- Holds two electrical sockets under a rover's deck, so that both plugs can be pulled by hand through the open front. Five a year.
- Hangs from two M3 studs in the deck's underside, 34 mm apart across the rover and 71 mm behind the front opening.
- Both sockets face forward, no more than 60 mm behind the opening.
- Power socket: body 18.5 × 11.5, flange 34 × 16 on the front, two M3 screws 25 apart.
- Signal socket: body 28 × 10, snaps into a panel 2 mm thick.
- Free room: 60 mm below the deck and 70 mm across.
- A plug may take 50 N to pull. Indoors, dry, some dust.

An angle does the whole job: a foot under the deck and a leg facing the opening. I laser it from 2 mm 5052, the thickness that the signal socket snaps into, bend it once and tumble it.

The leg stands 13 mm ahead of the studs, which puts its face 58 mm behind the opening. Both sockets stand upright, side by side, 26 mm apart. That keeps the bracket 50 mm wide and leaves 13 mm between the power flange and the signal body for fingers. Windows are 0.3 mm larger than the bodies.

The socket centres lie 25 mm below the deck, so the longer window ends 7 mm short of the bend and 5 mm short of the leg's edge at 44 mm. A 50 N pull bends the sheet at the fold by 50 × 25 / 33 = 38 MPa, far below yield.

The model, in build123d:

```python
"""Socket bracket. Hangs under the deck and turns both sockets to the front opening.

Drawn upside down: z = 0 is the deck's underside and +z points down; x = 0 is the leg's front face and +x points forward.
"""

import math
from build123d import *

DECK_T = 2
CLEAR = {3: 3.4, 4: 4.5, 5: 5.5}
HALF_L = 210
BRACKET_W = 50
BRACKET_FOOT = 21
BRACKET_LEG = 44
BRACKET_HOLES, SOCKET_DROP, SOCKET_PITCH, SOCKET_PLAY = [(-13, -17), (-13, 17)], 25, 26, 0.3
POWER_SOCKET = (18.5, 11.5, 11)
POWER_HOLES = [(-12.5, 0), (12.5, 0)]
LOOM_SOCKET = (28, 10, 17)
Z = Vector(0, 0, 1)
STANDING = (Align.CENTER, Align.CENTER, Align.MIN)


def disc(d, z0, z1, at=(0, 0), mode=Mode.ADD):
    with Locations((*at, z0)):
        Cylinder(d / 2, z1 - z0, align=STANDING, mode=mode)


def bore(d, z0, z1, *points):
    for at in points or [(0, 0)]:
        disc(d, z0, z1, at, Mode.SUBTRACT)


def outline(points, mode=Mode.ADD):
    turn = sum(a[0] * b[1] - a[1] * b[0] for a, b in zip(points, [*points[1:], points[0]]))
    Polygon(*(points if turn > 0 else points[::-1]), align=None, mode=mode)


def corners(sketch, *points):
    return [min(sketch.vertices(), key=lambda v: math.dist((v.X, v.Y), p)) for p in points]


def bent(on, path, t, half_width):
    """A bent strip: the metal lies to the left of the path, which is drawn on the plane in the strip's middle."""
    points = [Vector(p) for p in path]
    lefts = [Z.cross((b - a).normalized()) for a, b in zip(points, points[1:])]
    other = [p + (m + n) * (t / (1 + m.dot(n))) for p, m, n in zip(points, [lefts[0], *lefts], [*lefts, lefts[-1]])]
    with BuildSketch(on) as section:
        outline([(p.X, p.Y) for p in points + other[::-1]])
        for p, q, m, n in zip(points[1:], other[1:], lefts, lefts[1:]):
            outer, inner = (p, q) if m.cross(n).Z > 0 else (q, p)
            fillet(corners(section, (outer.X, outer.Y)), 2 * t)
            fillet(corners(section, (inner.X, inner.Y)), t)
    extrude(section.sketch, half_width, both=True)


def pierce(on, d, points, reach=2 * HALF_L):
    """Holes square to a plane, through all that lies within reach of it."""
    with BuildSketch(on) as spots:
        with Locations(*points):
            Circle(d / 2)
    extrude(spots.sketch, reach, both=True, mode=Mode.SUBTRACT)


with BuildPart() as bracket:
    bent(Plane.XZ, [(-BRACKET_FOOT, 0), (0, 0), (0, BRACKET_LEG)], DECK_T, BRACKET_W / 2)
    with BuildSketch(Plane.YZ):
        for s, (long, wide, _) in ((-1, POWER_SOCKET), (1, LOOM_SOCKET)):
            with Locations((s * SOCKET_PITCH / 2, SOCKET_DROP)):
                RectangleRounded(wide + SOCKET_PLAY, long + SOCKET_PLAY, 1)
    extrude(amount=-DECK_T, mode=Mode.SUBTRACT)
    pierce(Plane.YZ, CLEAR[3], [(-SOCKET_PITCH / 2, SOCKET_DROP + z) for z, _ in POWER_HOLES])
    bore(CLEAR[3], 0, DECK_T, *BRACKET_HOLES)

result = bracket.part
```
